Under the mild-steel top plate of a motion platform, each leg's swivel turns in a seat that carries its bearings and is joined to the plate for good. Measured along the swivel axis from the seat's open mouth, two 25 × 42 × 9 mm bearings with a 4 mm spacer between them start at 1 mm, a 30 mm cap turns behind them, and the plate's underside crosses the axis at 30 mm, tilted 15°, with two 4 mm dowels standing 4 mm out of it, 46 mm apart on the tilt axis. At the mouth a 54 mm clamping ring comes on with four M3 × 8 screws on a 48 mm circle, reaching 5.2 mm in; the leg pushes sideways with up to 1,360 N at 27 mm outside the mouth and pulls with 1,280 N, and we need 300 a year.

The seat is turned from S235 bar because it is welded to a plate of that steel. Welding would distort a finished bore, so the bearing seat is finished, and the M3 holes tapped, only afterwards.

The bore is 42 mm and ends at 1 + 9 + 4 + 9 = 23 mm. There a 38 mm opening leaves a 2 mm shoulder for the outer ring and 4 mm round the turning cap. An outside of 54 mm matches the clamping ring and gives a 6 mm wall, with 1.5 mm of steel on either side of each M3 thread. The threads are 7 mm deep for 5.2 mm of screw.

The head is milled at 15° to lie flat under the plate. On its low side the shoulder thins to about 1.4 mm, but the plate backs it. The dowel holes are drilled loose, at 4.2 mm, since they only place the seat for welding.

The part in build123d (millimetres):

```python
"""Upper seat."""

import math
from build123d import *

LEAD_IN = 0.5  # chamfer on bores, spigots and shaft ends
DRILL_POINT = 118
PITCH = {3: 0.5, 4: 0.7, 5: 0.8, 6: 1.0, 8: 1.25}  # ISO coarse
DOWEL_DRILLED = 5
DOWEL_LOOSE = 4.2
SEAT_D, SEAT_LEAN, SEAT_L, SEAT_DOWELS = 54, 15, 30, 46
SWIVEL_BEARING, SWIVEL_BEARING_AT, SWIVEL_SPACER_L = (25, 42, 9), 1, 4  # inside the seat's mouth
SEAT_SHOULDER_D = 38
RING_BOLT_CIRCLE = 48
RING_TAP = 7
RING_DRILLED = 9
SWIVEL_ROWS = (SWIVEL_BEARING_AT, SWIVEL_BEARING_AT + SWIVEL_BEARING[2] + SWIVEL_SPACER_L)
SEAT_BORE_L = SWIVEL_ROWS[1] + SWIVEL_BEARING[2]


def circle_of(radius, count, first=0):
    turns = [math.radians(first + 360 * k / count) for k in range(count)]
    return [(radius * math.cos(t), radius * math.sin(t)) for t in turns]


RING_BOLTS = circle_of(RING_BOLT_CIRCLE / 2, 4, 45)
SEAT_HEAD = Plane.XY.offset(SEAT_L).location * Rot(0, -SEAT_LEAN, 0)  # lies under the top plate


def contour(corners):
    """A turned outline with its chamfers cut. Corners are (diameter, z), (diameter, z, chamfer) or (diameter, z, "R", radius)."""
    points = []
    for k, (d, z, *size) in enumerate(corners):
        if len(size) != 1:
            points.append((d, z, *size))
            continue
        for other in (corners[k - 1], corners[(k + 1) % len(corners)]):
            run = math.hypot((other[0] - d) / 2, other[1] - z)
            points.append((d + (other[0] - d) * size[0] / run, z + (other[1] - z) * size[0] / run))
    return points


def half_section(corners):
    with BuildSketch(Plane.XZ) as section:
        Polygon(*[(d / 2, z) for d, z, *_ in contour(corners)], align=None)
        for d, z, _, radius in [corner for corner in corners if len(corner) == 4]:
            fillet(section.vertices().sort_by_distance((d / 2, z, 0))[0], radius)
    return section.sketch


def blind_hole(d, depth, core, drilled):
    """A tapped or reamed hole that goes down from z = 0, with the drill's deeper hole and point."""
    point = core / 2 / math.tan(math.radians(DRILL_POINT / 2))
    with BuildPart() as hole:
        step = [(d, -depth), (core, -depth)] if d > core else []
        revolve(half_section([(0, 0), (d, 0), *step, (core, -drilled), (0, -drilled - point)]), Axis.Z)
    return hole.part


def tapped_hole(d, depth, drilled):
    return blind_hole(d, depth, d - PITCH[d], drilled)


def drilled_hole(d, depth):
    return blind_hole(d, depth, d, depth)


FLIP = Rot(180, 0, 0)
SEAT_BLANK_L = math.ceil(SEAT_L + SEAT_D / 2 * math.tan(math.radians(SEAT_LEAN))) + 1
SEAT_SECTION = [
    (SWIVEL_BEARING[1], 0, LEAD_IN), (SEAT_D, 0), (SEAT_D, SEAT_BLANK_L), (SEAT_SHOULDER_D, SEAT_BLANK_L),
    (SEAT_SHOULDER_D, SEAT_BORE_L), (SWIVEL_BEARING[1], SEAT_BORE_L),
]

with BuildPart() as seat:
    revolve(half_section(SEAT_SECTION), Axis.Z)
    split(bisect_by=Plane(SEAT_HEAD), keep=Keep.BOTTOM)
    with Locations(SEAT_HEAD), Locations(*circle_of(SEAT_DOWELS / 2, 2, 90)):
        add(drilled_hole(DOWEL_LOOSE, DOWEL_DRILLED), mode=Mode.SUBTRACT)
    with Locations(FLIP), Locations(*RING_BOLTS):
        add(tapped_hole(3, RING_TAP, RING_DRILLED), mode=Mode.SUBTRACT)

result = seat.part
```
